We need the beams that lie across under a greenhouse robot's two frame rails and pass its weight to the wheels. Heights are from the floor, x from the middle.

- The rails are 40 mm wide, at x = ±280, with their undersides at 247 mm.
- Two beams stand on castor posts, 40 mm square, at x = ±345. The other two stand on roller plates, 10 mm thick and 40 mm wide, at x = ±168. The tops of posts and plates are at 207 mm.
- Side skirts stand at x = ±397.
- Worst loads, upward and on one side only: 1,350 N at a post, or 1,600 N at a plate.

All joints are welded, and the frame is coated afterwards. One part should do both jobs. 120 a year.

The beam fills the 40 mm between rails and posts, so I take 40 x 40 mm square tube with a 2 mm wall. It matches the 40 mm width of its neighbours, so posts and plates reach across to both of its side walls. Its corners are rounded to 4 mm, which leaves 32 mm of flat, so the welds have to fill the roundings.

The roller plate is the worse case. 1,600 N at 112 mm from one rail and 448 from the other bends the tube with 1,600 × 112 × 448 / 560 = 143 N m. Its section modulus is 3,470 mm³, so the stress is 41 N/mm². At a post, 1,350 N on a 65 mm overhang gives 25. S235 carries both easily, and welds without preparation.

The length is 780 mm. Each end stands 25 mm past the post, which leaves room for a weld on its outer side, and stays 7 mm clear of the skirt. The beams at the rollers don't need the overhang, but one length means one saw stop and no mix-ups. There are no holes: the part is a square cut at each end.

The part in OpenSCAD (millimetres):

```openscad
// Cross member, drawn upright: z runs along the beam from its end at x = -390, and the origin is the middle of the tube's section.

$fn = 96;

eps = 0.01;

// frame tube
TUBE = 40;
TUBE_WALL = 2;
CROSS_LENGTH = 780;

module box(w, h, r) {
    offset(r = r)
        square([w - 2 * r, h - 2 * r], center = true);
}

module box_tube(w, h, wall, length) {
    difference() {
        linear_extrude(length)
            box(w, h, 2 * wall);
        translate([0, 0, -eps])
            linear_extrude(length + 2 * eps)
                box(w - 2 * wall, h - 2 * wall, wall);
    }
}

box_tube(TUBE, TUBE, TUBE_WALL, CROSS_LENGTH);
```
